We need the power key for a small drone: the piece that a fingertip presses on the roof to work a switch on the board below.

Heights are from the board's top face, on the switch's axis.
- Switch: case 4 x 4 mm, 1.3 high. Plunger 2.0 mm in diameter, top at 4.3. Travel 0.25 mm at 1.6 N.
- Roof: a round hole of 6.1 mm. Its inner face is at 6.2, where a bevel opens the hole to 6.9. The outer skin is at about 7.8.

The board stands on soft grommets, so the switch can wander slightly under the hole. The roof is lowered over the key after the key is on its switch. The key must not fall out, rattle or jam, and must stay proud of the skin when pressed. Nothing else stands within 5 mm of the axis. Outdoor use, 100,000 a year.

The key has to follow the switch, not the roof, so it is a cap pressed onto the plunger. Its bore is 1.96 mm on a 2.0 mm plunger and grips over 1.7 mm, with a flared mouth to start it. A shoulder inside rests on the plunger's top and passes on the finger's push.

The head is 5.6 mm in diameter, which leaves 0.25 mm a side in the hole for the board's wander. Its top stands 8.4 mm above the board, about 0.6 proud of the skin, and still about 0.35 proud when pressed.

A 7.6 mm flange under the roof can't pass the 6.9 mm opening, so the key is captive even if it comes off the plunger. It rests 0.3 mm below the roof, so the roof never preloads the switch.

It is moulded in ABS and parted under the flange. A small hollow above the shoulder leaves 1.2 mm at the top and about 2.2 mm round it, so the head sinks less than a solid one.

The model, in CadQuery:

```python
"""Power button. A cap that is pressed onto the switch's plunger.

The model's origin is on the switch's axis at the flange's upper face, 5.9 above the board's top face; +z points up.
BUTTON_TOP, BUTTON_SEAT and MAIN_Z are heights in the whole drone, where the board's top face is at 39.8.
"""

import cadquery as cq

PRESS = 0.04
BUTTON_D = 5.6
BUTTON_FLANGE = 7.6
BUTTON_FLANGE_HIGH = 1
BUTTON_TOP = 48.2
BUTTON_SEAT = 45.7
MAIN_Z = 38.8
MAIN_THICK = 1
PLUNGER = (2, 4.3)


top, shoulder, bore = BUTTON_TOP - BUTTON_SEAT, MAIN_Z + MAIN_THICK + PLUNGER[1] - BUTTON_SEAT, (PLUNGER[0] - PRESS) / 2
button = (
    cq.Workplane("XZ")
    .polyline([(0, top - 1.2), (0.6, top - 1.2), (0.65, shoulder), (bore, shoulder), (bore, shoulder - 1.7), (bore + 0.3, shoulder - 2),
               (bore + 1.1, shoulder - 2), (bore + 1.15, -BUTTON_FLANGE_HIGH), (BUTTON_FLANGE / 2, -BUTTON_FLANGE_HIGH), (BUTTON_FLANGE / 2, 0),
               (BUTTON_D / 2, 0), (BUTTON_D / 2 - 0.05, top), (0, top)])
    .close()
    .revolve(360, (0, 0, 0), (0, 1, 0))
    .faces(">Z")
    .edges()
    .fillet(0.4)
)

result = button
```
